Please design the foot of a lidded drinks flagon. It carries the jug and keeps it from tipping. Heights are from the table, on the jug's axis.

- The brass body ends in a plain ring, 96.0 mm outside and 93.6 mm inside, with its end face at 43 mm. Above 49 mm the body widens to 99 mm.
- A thin brass dish closes the body. It is 93.4 mm across with a 3.8 mm outside corner radius, and its underside is at 39.2 mm. The foot must hold it up from below and leave its edge visible for repair.

Both joints are permanent and made at low heat. The full jug weighs up to 32 N, with its centre of mass up to 145 mm high and 15 mm off the axis. It must stand on a 20° slope. The foot may be 175 mm across at most. It is washed by hand and has a tinned finish. We need 1,500 a year.

The slope sets the width: 145 × tan 20° + 15 = 68 mm of standing radius. I give it 77.6 mm, with a bead that reaches 157 mm across.

The material is brass CC754S, which soft solders to the brass body and takes tin. It is gravity cast neck up in a two-half die. The skirt opens downward without undercuts, so its underside can stay as cast. Its wall is 1.3 mm at the standing edge.

The outside, socket and standing edge are turned. The socket is 96.2 mm across and 6 mm deep, which leaves 0.1 mm all round for solder. Its floor is a flat ledge 1.3 mm wide that takes the body's end. Inside that, the ledge curves down at a 3.9 mm radius to a 91 mm hole. This cradle holds the dish by its corner and leaves the seam in view from below.

The part in CadQuery (millimetres):

```python
"""Foot."""

import math
import cadquery as cq

SEAM = 0.1  # room for solder between machined faces; the tin goes on after soldering
FOOT_R, FOOT_H, BEAD_H = 78.5, 49, 3
BEAD = [(77.6, 0), (FOOT_R, BEAD_H / 2), (77.6, BEAD_H)]
BAND = [BEAD[-1], (74.7, 13), (67.6, 20.5)]
STEP = [(67, 22), (66, 22.4)]
SWEEP = [STEP[-1], (55, 33), (49.8, FOOT_H)]
BAND_INSIDE = [(76.3, 0), (73.2, 12.4), (66.2, 19.6)]
SWEEP_INSIDE = [BAND_INSIDE[-1], (55, 30.3), (50.2, 39.6)]
SOCKET_R, SOCKET_H, LEDGE_R, LEDGE_FILLET = 48.1, 6, 45.5, 2  # the body stands on the ledge, whose inner edge cradles the bottom
LEDGE_Z = FOOT_H - SOCKET_H
LIP_H = 9
COLLAR_H = 37
BORE = [(45.9, -204), (45.2, -187), (44, -172), (42, -142), (37.1, -COLLAR_H), (37.1, -LIP_H), (40.6, 0)]  # the body's bore, from the shoulder over the bottom upward; these heights count from the jug's rim, 251 mm above the table
BOTTOM_T, BOTTOM_COVE = 0.8, 3
BOTTOM_R = BORE[0][0] + BOTTOM_T
RECESS_R, CRADLE_R = BOTTOM_R + SEAM, BOTTOM_COVE + BOTTOM_T + SEAM
CRADLE = [(RECESS_R - inset, LEDGE_Z - math.sqrt(inset * (2 * CRADLE_R - inset))) for inset in (0, (RECESS_R - LEDGE_R) / 2, RECESS_R - LEDGE_R)]


def foot_hollow():
    """The room under the foot."""
    section = (
        cq.Sketch()
        .arc(*BAND_INSIDE)
        .arc(*SWEEP_INSIDE)
        .segment(SWEEP_INSIDE[-1], (0, SWEEP_INSIDE[-1][1]))
        .segment((0, SWEEP_INSIDE[-1][1]), (0, 0))
        .segment((0, 0), BAND_INSIDE[0])
        .assemble()
        .vertices(">(1,1,0)")
        .fillet(LEDGE_FILLET)
        .reset()
    )
    return cq.Workplane("XZ").placeSketch(section).revolve(360, (0, 0, 0), (0, 1, 0))


foot = (
    cq.Workplane("XZ")
    .moveTo(*BEAD[0])
    .threePointArc(*BEAD[1:])
    .threePointArc(*BAND[1:])
    .lineTo(*STEP[0])
    .lineTo(*STEP[1])
    .threePointArc(*SWEEP[1:])
    .lineTo(SOCKET_R, FOOT_H)
    .lineTo(SOCKET_R, LEDGE_Z)
    .lineTo(*CRADLE[0])
    .threePointArc(*CRADLE[1:])
    .lineTo(LEDGE_R, 0)
    .close()
    .revolve(360, (0, 0, 0), (0, 1, 0))
    .cut(foot_hollow())
)

result = foot
```
